We need 1,800 a year of the piece that carries two folding propeller blades on a drone's motor.

Datum: motor axis and the motor's flat top, 48 mm across.
- Motor: M4 threads at (±9, ±16) mm. A shaft head, 15.95 mm across and 3 mm high, stands in the middle and centres this piece.
- Blade pivots: steel posts at x ±35, inserted from below, 10.04 mm in diameter, with heads 14 mm across and 1.5 mm high that mustn't touch the motor.
- Blade roots: 28 mm wide, 8 mm thick, rounded to 14 mm radius about the post. Washers and a spring bring each stack to 10.3 mm.
- A flat strap, 22 mm wide, lies over both stacks and holds the posts' upper ends. It needs a firm seat between the blades.
- Each blade swings at least 91° either way, then stops.
- Each blade pulls outward with 2.3 kN at 3,900 rpm, shared with the strap.

The hub has to hold two posts and set the strap's height exactly. Both come from one setup if it is milled from flat 6061-T6 bar.

A plate 7.5 mm thick and 22 mm wide carries the posts, pressed into 10 mm holes. Half of a blade's pull, 1.15 kN, crosses about 84 mm² beside a post, or 14 MPa from the pull alone. The post heads sink into 14.3 mm recesses, 1.5 mm deep.

A middle block rises to 17.8 mm, which is 7.5 + 10.3, so the strap clamps on metal and the spring alone sets the blades' friction. The block is 41 mm long and clears the round roots by 0.5 mm. Its corners stop the blades at about 93°.

The four screws sit in pads beside the block, where a key reaches them. A 16 mm bore fits over the shaft's head.

The model, in build123d:

```python
"""Hub. The middle block stops the blades."""

import math
from build123d import *

CLEAR = {3: 3.4, 4: 4.5, 5: 5.5, 6: 6.6}  # clearance holes
SHAFT_HEAD_D = 16
PIVOT_R = 35
HUB_W, HUB_T, HUB_SCREWS, HUB_LUG_R = 22, 7.5, (9, 16), 5
BLOCK_HALF, BLOCK_R = 20.5, 3
ROOT_T = 8
SHIM_T = 0.8
PIVOT_D = 10
PIVOT_HEAD_T = 1.5
PIVOT_HEAD_SEAT = 14.287
BLADE_SPRING_H = 0.7
BLOCK_H = HUB_T + ROOT_T + 2 * SHIM_T + BLADE_SPRING_H  # the strap lies on the block, and on the pivot posts' shoulders


def cos(angle):
    return math.cos(math.radians(angle))


def tan(angle):
    return math.tan(math.radians(angle))


def corners(points):
    """Each corner of a closed polygon with the unit vectors of the sides that reach it and leave it."""
    spots = [Vector(p[0], p[1]) for p in points]
    return [(b, (b - a).normalized(), (c - b).normalized()) for a, b, c in zip(spots[-1:] + spots, spots, spots[1:] + spots)]


def outline(points, plane=Plane.XY):
    """A face from corners (x, y), or (x, y, radius) where they are rounded."""
    ends = []
    for point, (b, u, v) in zip(points, corners(points)):
        radius, turn = (*point, 0)[2], u.get_angle(v)
        run = radius * tan(turn / 2)
        ends.append((b - u * run, b + (v - u).normalized() * radius * (1 / cos(turn / 2) - 1), b + v * run) if radius else (b,))
    edges = []
    for here, then in zip(ends, ends[1:] + ends):
        if len(here) == 3:
            edges.append(Edge.make_three_point_arc(*here))
        if (then[0] - here[-1]).length > 1e-6:
            edges.append(Edge.make_line(here[-1], then[0]))
    face = Face(Wire(edges))
    return plane * (face if face.normal_at().Z > 0 else -face)


def four(x, y):
    return [(x, y), (-x, y), (-x, -y), (x, -y)]


def hub_plan():
    with BuildSketch(mode=Mode.PRIVATE) as plan:
        SlotCenterToCenter(2 * PIVOT_R, HUB_W)
        RectangleRounded(2 * (HUB_SCREWS[0] + HUB_LUG_R), 2 * (HUB_SCREWS[1] + HUB_LUG_R), HUB_LUG_R)
        fillet([v for v in plan.vertices() if abs(abs(v.Y) - HUB_W / 2) < 0.01 and abs(v.X) < PIVOT_R - 1], 4.5)
    return plan.sketch


def block_plan():
    return outline([(x, y, BLOCK_R) for x, y in four(BLOCK_HALF, HUB_W / 2)])


with BuildPart() as hub:
    extrude(hub_plan(), amount=HUB_T)
    extrude(block_plan(), amount=BLOCK_H)
    Hole(SHAFT_HEAD_D / 2)
    with Locations(*four(*HUB_SCREWS)):
        Hole(CLEAR[4] / 2)
    with Locations(Plane.XY.reverse()), GridLocations(2 * PIVOT_R, 0, 2, 1):
        CounterBoreHole(PIVOT_D / 2, PIVOT_HEAD_SEAT / 2, PIVOT_HEAD_T)

result = hub.part
```
